Ten flat magnets on this disc turn a leg robot's motor. It carries them, closes their magnetic circuit and passes the torque to the shaft. Heights z are measured along the shaft.
- Magnet ring: 47 mm outside, 28 inside, 2 mm thick, on a face at z 36. Half a pole carries 41 µWb.
- Stator face at z 38.5; the gap to the magnets is 0.5 mm and must stay even.
- Shaft: seat 7.03 mm from z 27.5 to 33.5, under a collar at z 33.5; 5.99 mm below the seat.
- The gear's wave generator butts against the hub at z 20.5.
- A fixed bearing nose, 18.5 mm across, reaches down to z 34 inside the magnet ring.
- A sponge seal with a 10.8 mm bore surrounds the hub from z 27 to 31.
- 0.42 N m at up to 3,000 rpm; 200 needed each year.

The disc is part of the magnetic circuit, so it must be a magnetic steel. Free-cutting 11SMnPb30 turns quickly. The magnets' face is cut from the finished hub, which keeps the 0.5 mm gap even.

Behind the magnets the disc is 47.6 mm across and 2.2 mm thick. With the ledge inside it, the radial section is about 26 mm², so 41 µWb gives 1.6 T.

The middle is dished to 21 mm diameter, with its floor at z 33.5. This lets the bearing nose sink into the disc, with 1.25 mm of room round it and 0.5 mm under it, and saves length.

The hub is 10 mm across and reaches down to z 20.5 as the stop for the wave generator. It leaves the sponge a 0.4 mm running gap. Its 7.00 mm bore gives a 0.03 mm press. That takes the 1.5 mm hub wall past its yield, so the disc is pressed on once and not reused.

CAD program (build123d, mm):

```python
"""Rotor disc."""

from build123d import *

WAVE_TOP = 20.5
MAGNET_D = 47
MAGNET_BORE = 28
DISC_D, DISC_Z, DISC_TOP, DISH_D, DISH_Z, DISH_T, DISC_HUB_D = MAGNET_D + 0.6, 33.8, 36, 21, 33.5, 1.2, 10  # 2.2 mm behind the magnets carry half a pole's 41 uWb at 1.6 T
DISC_SEAT_D = 7
ROTOR_DISC = [(DISC_SEAT_D, WAVE_TOP), (DISC_HUB_D, WAVE_TOP, 0.3), (DISC_HUB_D, DISH_Z - DISH_T), (DISH_D + 2 * DISH_T, DISH_Z - DISH_T, 0.5), (DISH_D + 2 * DISH_T, DISC_Z), (DISC_D, DISC_Z, 0.3),
              (DISC_D, DISC_TOP, 0.3), (MAGNET_BORE - 1, DISC_TOP), (MAGNET_BORE - 1, DISC_Z + DISH_T), (DISH_D, DISC_Z + DISH_T, 0.3), (DISH_D, DISH_Z), (DISC_SEAT_D, DISH_Z)]


def chamfered(section):
    """The corners of a turned section as (radius, height); a chamfered corner gives two."""
    points = [Vector(row[0] / 2, row[1]) for row in section]
    corners = []
    for k, (row, point) in enumerate(zip(section, points)):
        cut = [point + (other - point).normalized() * row[2] for other in (points[k - 1], points[(k + 1) % len(points)])] if len(row) > 2 else [point]
        corners.append([(p.X, p.Y) for p in cut])
    return corners


def half_section(section):
    with BuildSketch(Plane.XZ, mode=Mode.PRIVATE) as sketch:
        with BuildLine():
            Polyline([p for corner in chamfered(section) for p in corner], close=True)
        make_face()
    return sketch.sketch


with BuildPart() as disc:
    revolve(half_section(ROTOR_DISC), Axis.Z)

result = disc.part
```
